Please design the piece that joins the lift chain to the trolley inside the mast of a pallet wrapper. Annual need: 300.

Datum: the chain's centreline at the middle of its connecting link. The link has bent tabs whose rear faces lie 8.9 mm behind the datum. Each tab has two M4 clearance holes, 12.7 to the side and 6.35 above and below. These screws are driven on the bench.

The trolley's web, 9.53 thick, has its front face 36.9 behind the datum. It offers two holes for M8 screws on the centreline, 10 above and below, driven from behind with a straight key. Nobody can hold a nut in front.

The chain pulls upward or downward with up to 1,800 N. A cable clamp begins 19 to the left of the datum. The mast is dry, with some chain oil.

The gap between tabs and web is 28 mm, and both sets of screws need threads in it, so a solid block is the simplest answer: S235 flat bar, sawn to 28 × 36 × 40 mm, drilled and tapped right through. Through holes let chips and plating liquid run out. Zinc keeps the threads clean.

The 36 mm width leaves 1 mm to the cable clamp and 5.3 mm from the M4 centres to the edge. The M8 threads lie between the M4 ones with more than 6 mm of steel around them.

The chain runs 36.9 mm from the web, so 1,800 N tips the block with 66 N·m. With a 40 mm high foot the M8 screws sit 10 and 30 mm from the edge it tips on. The farther one takes 66,400 × 30 / (30² + 10²) = 2.0 kN, which is light work for M8. Four M4 screws share the pull at 450 N each.

The model, in build123d:

```python
"""Chain anchor. The connecting link is screwed to its front, and the trolley to its back."""

import math
from build123d import *

PLATE10 = 9.53
SIDES = (1, -1)  # left, right
UP = (0, 0, 1)
FORE = (1, 0, 0)
AFT = (-1, 0, 0)


def seat(x, y, z, out=UP):
    """A place on a face; its z axis points out of the face."""
    return Plane((x, y, z), x_dir=(0, 1, 0) if abs(out[0]) > 0.9 else (1, 0, 0), z_dir=out).location


CHAIN_X = 20
LIFT_Z = 430
CHAIN_PITCH = 12.7
TEETH = 15
CHAIN_R = CHAIN_PITCH / 2 / math.sin(math.pi / TEETH)
CARRIAGE_Z = 963
WEB_BACK = -57
WEB_FRONT = WEB_BACK + PLATE10
LINK_T = 1.6
TAB_OUT = 8.9
TAB_Y = 12.7
LINK_PITCHES = 82.5  # above the drive sprocket
ANCHOR_Z, ANCHOR_W, ANCHOR_H = LIFT_Z + LINK_PITCHES * CHAIN_PITCH - CARRIAGE_Z, 36, 40
LINK = Pos(CHAIN_X - CHAIN_R, 0, ANCHOR_Z)  # the connecting link, in the chain's rear run
ANCHOR_SCREWS = [seat(LINK_T - TAB_OUT, s * TAB_Y, u * CHAIN_PITCH / 2, FORE) for s in SIDES for u in SIDES]  # they are driven on the bench
ANCHOR_BOLTS = [seat(WEB_BACK, 0, ANCHOR_Z + z, AFT) for z in (-10, 10)]  # a straight driver reaches them through the mast's slot


def block(x0, x1, y0, y1, z0, z1, mode=Mode.ADD):
    with Locations(((x0 + x1) / 2, (y0 + y1) / 2, (z0 + z1) / 2)):
        Box(abs(x1 - x0), abs(y1 - y0), abs(z1 - z0), mode=mode)


def boss(places, d, z0, z1, mode=Mode.ADD):
    """A cylinder from z0 to z1 along the axis of each place."""
    with Locations(*[p * Pos(0, 0, (z0 + z1) / 2) for p in places]):
        Cylinder(d / 2, abs(z1 - z0), mode=mode)


def drill(places, d, depth=30):
    boss(places, d, -depth, 0.5, Mode.SUBTRACT)


ANCHOR_ROOT = WEB_FRONT - LINK.position.X

with BuildPart() as anchor:
    block(ANCHOR_ROOT, -TAB_OUT, -ANCHOR_W / 2, ANCHOR_W / 2, -ANCHOR_H / 2, ANCHOR_H / 2)
    drill(ANCHOR_SCREWS, 4, 40)
    drill([LINK.inverse() * p for p in ANCHOR_BOLTS], 8, 40)

result = anchor.part
```
